Half of a small gearbox that sets a transplanter's plant spacing. It bolts to a matching half, which copies your joint outline and hole pattern. Datum: the crank shaft's axis on the joint plane, x forward, y up, depth outward.
- Crank shaft at (0, 0): sealed bearing 47 x 14 mm from 68 mm deep; the shaft goes on outside.
- Gear shaft at (45, 60): bearing 40 x 12 mm from 68 mm deep; it ends inside.
- Gears sweep radii of 57 and 33 mm about these axes.
- A 12 mm shift rod at (8, 82) slides out through the wall. An M8 ball plunger presses on it from above, 84 mm deep.
- An outer bearing housing bolts on at 92 mm with four M8 screws at (+-30, +-30).
- Tooth loads up to 1.9 kN.
- Any two halves must fit. Keep lubricant in and soil out.
- 300 a year.

This is a closed shell with bosses in odd places, and 300 a year is few for a steel die. So it is sand-cast in A356 and machined where it mates.

The room follows the gears with 6 mm to spare at the joint. Walls and floor are 6 mm and taper by 1.5 degrees, so the pattern draws. Bosses rise to 92 mm and give the bearings their depth. The joint flange stands 20 mm out from the room and is 12 mm thick, with six M6 threads.

Both bearing seats are bored from the joint side, 0.02 mm under the rings. Two 6 mm dowel holes, 195 mm apart, are cut in the same set-up. Both pins are pressed in here; the other half needs a hole for one and a slot for the other, and then halves need not be paired. The gear shaft's seat is blind and needs no seal. The crank shaft's opens to 40 mm, which leaves a shoulder for the bearing; the bearing's own seals close it.

The M8 holes break into the room and need sealant; the rod has only a felt ring, which doesn't hold oil, so the box takes grease.

The rod's bore is 0.05 mm wider than the rod, and a plain bore would let the rod carry soil in as it slides. So the boss has a pocket round the rod in its outer face, 19 mm across and 3 mm deep, for a glued felt ring that wipes it. That leaves 1 mm to the plunger's hole; a lip seal 5 mm deep would cut into it. The rod's notches for the ball still carry soil past the felt, so the manual must tell the user to wipe them before the rod is pushed in.

The model, in build123d:

```python
"""Left spacing box half. The origin, x and y are the brief's; depth runs toward -z."""

from functools import cache
from math import acos, atan2, cos, degrees, dist, radians, sin
from build123d import *

Z = (0, 0, 1)
CLEAR = {4: 4.5, 5: 5.5, 6: 6.6, 8: 9, 10: 11, 12: 13.5}  # clearance holes, ISO 273 medium
SEAT_GRIP = 0.02  # a bearing's seat is bored so much under its ring, N7


def polar(r, angle, about=(0, 0)):
    return (about[0] + r * cos(radians(angle)), about[1] + r * sin(radians(angle)))


def bearing_of(a, b):
    """The direction from a to b in degrees."""
    return degrees(atan2(b[1] - a[1], b[0] - a[0]))


BOX_IN, BOX_OUT, BOX_BOSS, BOX_WALL, BOX_FLANGE, BOX_FLANGE_T, BOX_DRAFT = 68, 74, 92, 6, 20, 12, 1.5
DOWEL_SLOT = (1, 6.04)  # between centres; width +-0.02, a sliding fit on a pin ISO 2338 6 m6
FLANGE_BOLTS = [(u, v) for u in (-30, 30) for v in (-30, 30)]
ROD_BOSS_X = 38
ROD_SEAL = (19, 5)
ROD_FELT = (19, 3)  # the pocket for the shift rod's felt ring; it ends 1 mm short of the ball plunger's hole
SPACING_SHAFT = (45, 60)
SPACING_ROD = (8, 82)
SPACING_DETENT_X = -84
SPACING_ROOM = [(0, 0, 63), (*SPACING_SHAFT, 39), (-5, 75, 24)]
UPRIGHT_X = 43
UPRIGHT_PAD = (99, 119)


def tangents(circles):
    """The straight runs of a band laid anticlockwise round circles (x, y, r); a negative r presses on its back."""
    runs = []
    for a, b in zip(circles, [*circles[1:], circles[0]]):
        out = bearing_of(a, b) - degrees(acos((a[2] - b[2]) / dist(a[:2], b[:2])))
        runs.append((polar(a[2], out, a), polar(b[2], out, b), out))
    return runs


def round_room(room, by, spots):
    """Places so far outside a gearbox's room; spots are (which of its circles, angle)."""
    return [polar(room[k][2] + by, angle, room[k][:2]) for k, angle in spots]


SPACING_SCREWS = round_room(SPACING_ROOM, 13, [(0, 170), (0, 230), (0, 290), (1, -15), (1, 60), (2, 150)])
SPACING_DOWELS = round_room(SPACING_ROOM, 13, [(0, 200), (1, 20)])


def outline(*corners):
    """A polygon; a third number rounds that corner."""
    with BuildSketch() as sketch:
        with BuildLine():
            Polyline(*[c[:2] for c in corners], close=True)
        make_face()
        for x, y, r in [c for c in corners if len(c) == 3]:
            fillet(sketch.vertices().sort_by_distance((x, y, 0))[0], r)
    return sketch.sketch


def oblong(x0, x1, y0, y1, r=3):
    return outline((x0, y0, r), (x1, y0, r), (x1, y1, r), (x0, y1, r))


def lobes(*circles):
    """The outline of such a band."""
    runs = tangents(circles)
    with BuildSketch() as sketch:
        with BuildLine():
            for c, (start, end, before), (onward, _, after) in zip([*circles[1:], circles[0]], runs, [*runs[1:], runs[0]]):
                wrap = (after - before) % 360 if c[2] > 0 else -((before - after) % 360)
                Line(start, end)
                ThreePointArc(end, polar(c[2], before + wrap / 2, c), onward)
        make_face()
    return sketch.sketch


def grown(circles, by):
    return [(x, y, r + by) for x, y, r in circles]


def disc(x, y, r):
    with BuildSketch() as sketch:
        with Locations((x, y)):
            Circle(r)
    return sketch.sketch


def drilled(part, *holes):
    """holes: (d, point, axis) right through, or (d, point, way in, depth)."""
    with BuildPart() as piece:
        add(part)
        for d, depth in dict.fromkeys((hole[0], hole[3:]) for hole in holes):
            with Locations([Plane(hole[1], z_dir=hole[2]) for hole in holes if (hole[0], hole[3:]) == (d, depth)]):
                Cylinder(d / 2, *depth or [3000], align=(Align.CENTER, Align.CENTER, Align.MIN if depth else Align.CENTER), mode=Mode.SUBTRACT)
    return piece.part


def drafted(make, bottom, top, inset):
    """A loft between the outlines make(0) at z = bottom and make(inset) at z = top."""
    sections = [Pos(0, 0, bottom) * make(0), Pos(0, 0, top) * make(inset)]
    with BuildPart() as piece:
        loft(sections, ruled=True)
    return piece.part


def joined(*parts, less=()):
    with BuildPart() as piece:
        for part in parts:
            add(part)
        for part in less:
            add(part, mode=Mode.SUBTRACT)
    return piece.part


def case_hollow(sizes, stock=0):
    """The room in a half, open toward z = 0, less any bosses in it that guide rods; this half has none."""
    shape = Pos(0, 0, -stock) * lobes(*sizes["room"])
    bosses = [Pos(0, 0, BOX_IN + 1) * lobes((*p, 12), (p[0] - 26, p[1], 10)) for p in sizes["guides"]]
    with BuildPart() as hollow:
        extrude(shape, amount=BOX_IN + stock, dir=Z, taper=BOX_DRAFT)
        fillet(hollow.edges().group_by(Axis.Z)[-1], 4)
        for boss in bosses:
            extrude(boss, amount=BOX_IN + 1 - ROD_BOSS_X, dir=(0, 0, -1), taper=2, mode=Mode.SUBTRACT)
    return hollow.part


def case_block(sizes, stock=0):
    """A half's outside; stock is left on the joint face and the bosses. Each boss is drawn round its circles."""
    wall, flange = [Pos(0, 0, -stock) * lobes(*grown(sizes["room"], by)) for by in (BOX_WALL, BOX_FLANGE)]
    bosses = [Pos(0, 0, BOX_IN - 5) * (lobes(*grown(circles, 1)) if circles[1:] else disc(*grown(circles, 1)[0])) for circles in sizes["bosses"]]
    with BuildPart() as half:
        extrude(wall, amount=BOX_OUT + stock, dir=Z, taper=BOX_DRAFT)
        fillet(half.edges().group_by(Axis.Z)[-1], 7)
        extrude(flange, amount=BOX_FLANGE_T + stock, dir=Z, taper=BOX_DRAFT)
        fillet(half.faces().filter_by_position(Axis.Z, BOX_FLANGE_T - 0.1, BOX_FLANGE_T + 0.1).filter_by(Plane.XY)[0].inner_wires()[0].edges(), 2)
        for boss in bosses:
            extrude(boss, amount=BOX_BOSS + stock - BOX_IN + 5, dir=Z, taper=2)
        for pad in sizes["pads"]:
            add(pad)
    return half.part


def handed(s, part):
    """The part, mirrored in XY for the left side."""
    with BuildPart() as piece:
        add(part)
        if s < 0:
            mirror(about=Plane.XY, mode=Mode.REPLACE)
    return piece.part


def dowel_slot(dowels):
    """The right half takes the second dowel in a slot that points at the first: one sets its place, the other its turn"""
    with BuildPart() as slot:
        with BuildSketch():
            with Locations(dowels[1]):
                SlotCenterToCenter(*DOWEL_SLOT, rotation=bearing_of(*dowels))
        extrude(amount=BOX_FLANGE_T + 1)
    return slot.part


def machined_half(s, casting, seats, screws, dowels, taps, rods):
    """seats: (x, y, [(d, depth from the joint face), ...]); taps: (x, y, thread, depth) and the rods' seals, from outside."""
    holes = [(d, (x, y, 0), (0, 0, s), depth) for x, y, steps in seats for d, depth in steps]
    holes += [(CLEAR[6] if s > 0 else 6, (*p, 0), (0, 0, s), BOX_FLANGE_T + 1) for p in screws]
    holes += [(6, (*p, 0), (0, 0, s), BOX_FLANGE_T + 1) for p in (dowels[:1] if s > 0 else dowels)]
    holes += [(d, (x, y, s * BOX_BOSS), (0, 0, -s), depth) for x, y, d, depth in taps]
    holes += [(ROD_SEAL[0], (*p, s * BOX_BOSS), (0, 0, -s), ROD_SEAL[1]) for p in rods]
    half = drilled(casting, *holes)
    return joined(half, less=[dowel_slot(dowels)]) if s > 0 else half


def seat(at, outside, width, seal=0, shaft=0):
    """A bearing's seat, then its seal's and the shaft's way out, or a relief for the inner ring."""
    beyond = [(seal, BOX_IN + width + 7), (shaft + 3, BOX_BOSS + 1)] if seal else [(outside - 6, BOX_IN + width + 2)]
    return (*at, [(outside - SEAT_GRIP, BOX_IN + width), *beyond])


def spacing_half(s):
    """Room, bosses, seats and holes of a half; the right one (s = 1) also carries an upright shaft."""
    bosses = [[*[(*FLANGE_BOLTS[k], 10) for k in (1, 0, 2)], (*SPACING_SHAFT, 26), *[(*SPACING_ROD, 14)] * (s < 0)]]
    seats = [(0, 0, [(47 - SEAT_GRIP, BOX_IN + 14), (40, BOX_BOSS + 1)]), seat(SPACING_SHAFT, 40, 12, 30 * (s > 0), 17)] + [(*SPACING_ROD, [(12.05, BOX_BOSS + 1)])] * (s < 0)
    pads = [drafted(lambda by: oblong(-17 + by, 17 - by, 90, UPRIGHT_PAD[1] - 1 - by, 4), 2, 62, 1.5)] * (s > 0)
    cross = [(21, (0, UPRIGHT_PAD[1], UPRIGHT_X), (0, -1, 0), 26) if s > 0 else (8, (SPACING_ROD[0], SPACING_ROD[1] + 16, SPACING_DETENT_X), (0, -1, 0), 13)]
    return {"room": SPACING_ROOM, "bosses": bosses, "seats": seats, "screws": SPACING_SCREWS, "dowels": SPACING_DOWELS, "pads": pads, "guides": [], "rods": [], "taps": [(*p, 8, BOX_BOSS - BOX_IN + 1) for p in FLANGE_BOLTS], "cross": cross, "spots": [(ROD_FELT[0], (*SPACING_ROD, -BOX_BOSS), Z, ROD_FELT[1])] * (s < 0)}


def gearbox_half(s, sizes):
    casting = handed(s, joined(case_block(sizes), less=[case_hollow(sizes)]))
    return drilled(machined_half(s, casting, *[sizes[k] for k in ("seats", "screws", "dowels", "taps", "rods")]), *sizes["cross"], *sizes["spots"])


@cache
def make_left_spacing_box_half():
    return gearbox_half(-1, spacing_half(-1))


result = make_left_spacing_box_half()
```
